- Closes a toy quadcopter's motor holder from below and steadies the motor.
- Datum: the rotor's axis; y outboard; z 0 on the wing's top face.
- Motor: 8.5 mm can, bottom at z -25.5; 4.9 g, 1.3 W of heat in the hover, 3 mN m peak torque. Two 1.1 mm leads leave its bottom and must turn up and run inboard.
- Holder: lower face at z -13, about 10.9 mm across. Its ear at y 8 takes a 1.4 x 9 mm screw from above, head seated at z -8.5.
- Arm: runs inboard from the holder to the guard ring at y -34.3, 5.1 mm wide at its underside, z -13, with an open groove for the leads. Each flank has a barb at y -27.5, 3.4 mm long and 0.5 mm proud, with its ledge facing up at z -9.1.
- Floor at z -40 when landed.
- Falls of 100 g.
- 400,000 a year.

In a fall the motor pulls down with 0.0049 x 9.81 x 100 = 4.8 N. One screw by the motor carries that, and a snap on the arm holds the far end.

The snap is two cheeks with windows that slip over the barbs. Each bends out about 0.35 mm. Polypropylene takes that easily and is tough in a crash, so the cap is injection moulded in it.

The can stands on a ledge round a 7 mm hole, between four ribs that it crushes by 0.1 mm. Below it, 4.2 mm of room lets the leads turn; they rise in a chimney 3.2 mm wide beside the can. A 0.8 mm strip then runs out under the arm and closes its groove.

Three slits, 1.6 mm wide, run from the bottom up to z -19.5 and bare the lowest 6 mm of the can to the air. A pair of ribs stiffens the wall beside each. The cap ends at z -30.5, which leaves 9.5 mm to the floor.

The model, in build123d:

```python
"""Motor cap."""

import math
from build123d import *

DRAFT = 1
RIB_DRAFT = 0.6
SLIP = 0.3  # room at each end of a barb in its window
CRUSH, CRUSH_R, CRUSH_PLAY = 0.1, 0.2, 0.1  # crush ribs: how far they stand into what they grip, their radius, the play between them
LINING_T = 0.8
HOLDER_TOP = -4.5
HOLDER_Z = -13
ROOF_T = 1
EAR_R = 8
EAR_TOP = -8.5
ARM_W = 4.8
TIP_ROOM = 0.5
MOTOR_D = 8.5
MOTOR_L = 20
MOTOR_Z, MOTOR_SEAT_L = HOLDER_TOP - ROOF_T, 2.8
CAP_D, CAP_Z, CAP_SEAT_D = 10.3, -30.5, 7
CAP_SLIT, CAP_SLIT_Z, CAP_RIB_R, CAP_RIB_T = 1.6, -19.5, 7, 0.8
CAP_BOSS_D = 3.4
CAP_PILOT_D = 1.1
CHIMNEY_R, STRIP_END, STRIP_T = 8.6, 34, 0.8  # way for the motor leads
CHEEK_AT, CHEEK_L, CHEEK_H, CHEEK_PLAY = 27.5, 7, 5.5, 0.2
BARB_L = 3.4
BARB_Z = (-11.5, -9.1)
CAP_SCREW = (1.4, 9)


def rise(angle):
    return math.tan(math.radians(angle))


def polar(r, angle):
    return r * math.cos(math.radians(angle)), r * math.sin(math.radians(angle))


def outline(points, corner=0):
    """A face that looks up, whichever way round its corners run."""
    face = Face(Wire.make_polygon(points))
    face = face if face.normal_at().Z > 0 else Face(Wire.make_polygon(points[::-1]))
    return face.fillet_2d(corner, face.vertices()) if corner else face


def post(d, root, tip, draft=RIB_DRAFT):
    """A drafted boss or core pin along z, d across at its tip."""
    high = abs(tip - root)
    return Solid.make_cone(d / 2 + high * rise(draft), d / 2, high, Plane((0, 0, root), x_dir=(1, 0, 0), z_dir=(0, 0, tip - root)))


def slab(xs, ys, root, tip, corner=0, draft=RIB_DRAFT):
    """A drafted rib or pocket along z that spans xs and ys at its tip."""
    rims = []
    for z, more in ((root, abs(tip - root) * rise(draft)), (tip, 0)):
        (x0, x1), (y0, y1) = [(min(span) - more, max(span) + more) for span in (xs, ys)]
        rims.append(outline([(x0, y0, z), (x1, y0, z), (x1, y1, z), (x0, y1, z)], corner and corner + more).outer_wire())
    return Solid.make_loft(rims, ruled=True)


def ribbed_bore(profile, ribs):
    """The section of a bore that grips profile on crush ribs; ribs lists the profile's reach and its angle for each."""
    with BuildSketch() as bore:
        add(profile)
        offset(amount=CRUSH_PLAY)
        with Locations(*[polar(reach - CRUSH + CRUSH_R, angle) for reach, angle in ribs]):
            Circle(CRUSH_R, mode=Mode.SUBTRACT)
    return bore.sketch


def across(width, centre=0):
    return centre - width / 2, centre + width / 2


SPOKE_ANGLES = (0, 90, 180)


def prism(plan, z0, z1, taper=0):
    with BuildPart() as solid:
        extrude(plan.moved(Location((0, 0, z0))), amount=abs(z1 - z0), dir=(0, 0, z1 - z0), taper=taper)
    return solid.part


def motor_seat(z, way):
    """The end of a bore that takes one end of the motor, between four crush ribs."""
    with BuildSketch() as can:
        Circle(MOTOR_D / 2)
    return prism(ribbed_bore(can.sketch, [(MOTOR_D / 2, 45 + 90 * k) for k in range(4)]), z, z + way * MOTOR_SEAT_L)


def cheek_window():
    """The opening in both cheeks of a cap, into which the arm's barbs snap."""
    inner = ARM_W / 2 + CHEEK_PLAY
    return [slab((side * (inner - 0.1), side * (inner + STRIP_T + 0.5)), across(BARB_L + 2 * SLIP, -CHEEK_AT), HOLDER_Z - STRIP_T - 1, BARB_Z[1] + 0.05, 0, DRAFT) for side in (-1, 1)]


def cap_room():
    """What the motor and its leads take up in a cap."""
    seat = MOTOR_Z - MOTOR_L
    lead_way = slab(across(ARM_W - 2 * LINING_T), (LINING_T - CHIMNEY_R, 0), HOLDER_Z + 0.1, CAP_Z + LINING_T, 0, 0.5)
    bore = post(MOTOR_D + 2 * CRUSH_PLAY, HOLDER_Z + 0.1, seat + MOTOR_SEAT_L, 0.5) + motor_seat(seat, 1)
    return bore + post(CAP_SEAT_D, seat + 1, CAP_Z + LINING_T) + lead_way


with BuildPart() as cap:
    add(post(CAP_D, HOLDER_Z, CAP_Z, 0.5))
    add(slab(across(ARM_W), (-CHIMNEY_R, 0), HOLDER_Z, CAP_Z, 1, 0.5))
    with Locations((0, EAR_R)):
        add(post(CAP_BOSS_D, HOLDER_Z, CAP_SLIT_Z + 0.5))
    add(slab(across(CAP_BOSS_D - 0.4), (MOTOR_D / 2, EAR_R), HOLDER_Z, CAP_SLIT_Z + 1))
    # cooling slits, each between two ribs
    with PolarLocations(0, 3, SPOKE_ANGLES[0], 270):
        for side in (-1, 1):
            add(slab((MOTOR_D / 2, CAP_RIB_R), across(CAP_RIB_T, side * (CAP_SLIT / 2 + CAP_RIB_T + 0.2)), HOLDER_Z, CAP_Z, 0, 0.5))
    # the strip that closes the arm's channel, and the cheeks that clock the cap and snap onto the arm
    add(slab(across(ARM_W), (-STRIP_END, -MOTOR_D / 2), HOLDER_Z, HOLDER_Z - STRIP_T, 0, 0))
    add(slab(across(ARM_W + 2 * (STRIP_T + CHEEK_PLAY)), across(CHEEK_L, -CHEEK_AT), HOLDER_Z - STRIP_T, HOLDER_Z + CHEEK_H))
    add(slab(across(ARM_W + 2 * CHEEK_PLAY), across(2 * CHEEK_L, -CHEEK_AT), HOLDER_Z + CHEEK_H + 1, HOLDER_Z), mode=Mode.SUBTRACT)
    add(cheek_window(), mode=Mode.SUBTRACT)
    add(cap_room(), mode=Mode.SUBTRACT)
    with PolarLocations(0, 3, SPOKE_ANGLES[0], 270):
        add(slab((CAP_SEAT_D / 2 - 0.5, CAP_RIB_R), across(CAP_SLIT), CAP_Z - 1, CAP_SLIT_Z), mode=Mode.SUBTRACT)
    with Locations((0, EAR_R)):
        add(post(CAP_PILOT_D, HOLDER_Z + 1, EAR_TOP - CAP_SCREW[1] - TIP_ROOM, 0.3), mode=Mode.SUBTRACT)

result = cap.part
```
